- One half of a binder ring. It meets an identical half, turned half round, at the middle plane of the spine.
- **Carrier:** a rocking steel plate 1.2 mm thick. Its axis lies 12.1 mm from the middle plane. The hole is 3.1 mm inboard of the axis, 2.66 mm across two flats and 4.06 mm the other way. Shut, the plate slopes 7° down toward the middle.
- **Below the plate:** the spine's lining, 2.55 mm under the axis. Keep 0.5 mm clear.
- **Housing above the plate:** the ring leaves through a notch 3.4 mm wide, open to the side.
- **Pages:** a stack 20 mm thick, with 6 mm holes that must slide round the ring and over the joint.
- **Covers:** they close to 19 mm from the middle plane.
- **Load:** a 40 N sideways pull at the tip.
- **Volume:** 400,000 a year.

At 400,000 a year this is a job for a wire former: drawn C10C wire, headed, bent in one plane and nickel-plated. It stays soft enough to stake.

- **Wire 2.8 mm.** The tip is 22.8 mm above the collar, so 40 N gives 912 N·mm / 2.16 mm³ = 420 MPa. That is near the yield of drawn mild wire; 2.5 mm wire would see 595 MPa. It still has 0.3 mm a side in the notch.
- **Bow.** A centreline radius of 11.5 mm leaves 11.8 mm from the middle plane to the wire's inside, enough for half the stack. The outside is at 14.6 mm, clear of the covers.
- **Foot.** A 4 mm collar seats on the plate. The tenon has two flats against twisting, and is staked to a head 4.5 mm across and 0.7 mm high. It clears the lining by 0.6 mm.
- **Tip.** Teeth reach 0.5 mm to each side of the joint and mesh with the other half, so the wires stay in line.

The model, in FreeCAD:

```python
"""Half ring, drawn with its plate level and the plate's axis at the origin; +X points away from the middle plane. Shut, plate and ring tip 7° down toward the middle."""

from math import cos, radians, sin

import FreeCAD as App
import Part
from FreeCAD import Vector

SHUT_ANGLE = 7  # below dead centre, where the ring tips meet
PLATE_W = 12.8
PLATE_T = 1.2  # stiff enough for an end ring to take the other three along
STAKE_X = -3.1  # from the axis of the outer edge
WIRE_D = 2.8
RING_R, RING_ARC = 11.5, 136
TOOTH_H = 0.5  # to each side of the joint
ANKLE_R = 3
SHANK_L = 1.2  # straight above the plate
COLLAR_D, COLLAR_H = 4, 0.7  # headed on the wire; seats the ring on the plate
TENON_W = 2.6  # across two flats, so that the ring cannot twist
TENON_PLAY = 0.06  # in its hole, until staking swells it
STAKE_D, STAKE_H, STAKE_R = 4.5, 0.7, 0.3  # staked under the plate


def polar(length, angle):
    return Vector(length * cos(radians(angle)), 0, length * sin(radians(angle)))


EDGE_R = PLATE_T / 2
PIVOT_X = EDGE_R + (PLATE_W - PLATE_T) * cos(radians(SHUT_ANGLE))
RING_FOOT = Vector(STAKE_X, 0, PLATE_T / 2)

# The bow, in the XZ plane: shank, ankle bent to the right, ring bent to the left
ANKLE_ARC = RING_ARC + SHUT_ANGLE - 90
SHANK_TOP = RING_FOOT + Vector(0, 0, SHANK_L)
ANKLE_C = SHANK_TOP + Vector(ANKLE_R, 0, 0)
ANKLE_MID = ANKLE_C + polar(ANKLE_R, 180 - ANKLE_ARC / 2)
ANKLE_END = ANKLE_C + polar(ANKLE_R, 180 - ANKLE_ARC)
RING_C = ANKLE_END + polar(RING_R, 180 - ANKLE_ARC)
RING_MID = RING_C + polar(RING_R, RING_ARC / 2 - ANKLE_ARC)
RING_END = RING_C + polar(RING_R, RING_ARC - ANKLE_ARC)

RING_TOP = (
    PIVOT_X
    + RING_END.x * cos(radians(SHUT_ANGLE))
    - RING_END.z * sin(radians(SHUT_ANGLE))
)
TIP = RING_END + polar(RING_TOP, 180 - SHUT_ANGLE)
TIP_PLANE = App.Placement(TIP, App.Rotation(Vector(0, 1, 0), SHUT_ANGLE))
TEETH = [(TOOTH_H * (-1) ** k, WIRE_D * (k - 1.5) / 2) for k in range(4)]
TOOTH_CUT = [*TEETH, (-WIRE_D, TEETH[-1][1]), (-WIRE_D, TEETH[0][1])]


def tenon(length, swell):
    width, depth = TENON_W + swell, 2 * COLLAR_D
    bottom = RING_FOOT - Vector(0, 0, length)
    flats = Part.makeBox(width, depth, length, bottom - Vector(width / 2, depth / 2, 0))
    return Part.makeCylinder((COLLAR_D + swell) / 2, length, bottom).common(flats)


def bent_wire(tail=0, swell=0):
    """A half ring before staking, with its collar and tenon. Its toothed tip meshes with that of a copy turned half round."""
    path = Part.Wire([
        Part.LineSegment(RING_FOOT, SHANK_TOP).toShape(),
        Part.Arc(SHANK_TOP, ANKLE_MID, ANKLE_END).toShape(),
        Part.Arc(ANKLE_END, RING_MID, RING_END).toShape(),
        Part.LineSegment(
            RING_END, RING_END + polar(RING_TOP + 2 * TOOTH_H, 180 - SHUT_ANGLE)
        ).toShape(),
    ])
    profile = Part.Wire([Part.makeCircle(WIRE_D / 2, RING_FOOT)])
    wire = path.makePipeShell([profile], True, False)

    outline = [Vector(x, y, -WIRE_D) for x, y in [*TOOTH_CUT, TOOTH_CUT[0]]]
    teeth = Part.Face(Part.makePolygon(outline)).extrude(Vector(0, 0, 2 * WIRE_D))
    teeth.Placement = TIP_PLANE

    collar = Part.makeCylinder(COLLAR_D / 2, COLLAR_H, RING_FOOT)
    return wire.cut(teeth).fuse(collar).fuse(tenon(PLATE_T + tail, swell))


stake = Part.makeCylinder(
    STAKE_D / 2, STAKE_H, Vector(STAKE_X, 0, -PLATE_T / 2 - STAKE_H)
)
stake = stake.makeFillet(
    STAKE_R,
    [e for e in stake.Edges if e.BoundBox.ZMax < -PLATE_T / 2 - STAKE_H / 2],
)

result = bent_wire(swell=TENON_PLAY).fuse(stake).removeSplitter()
Part.show(result)
```
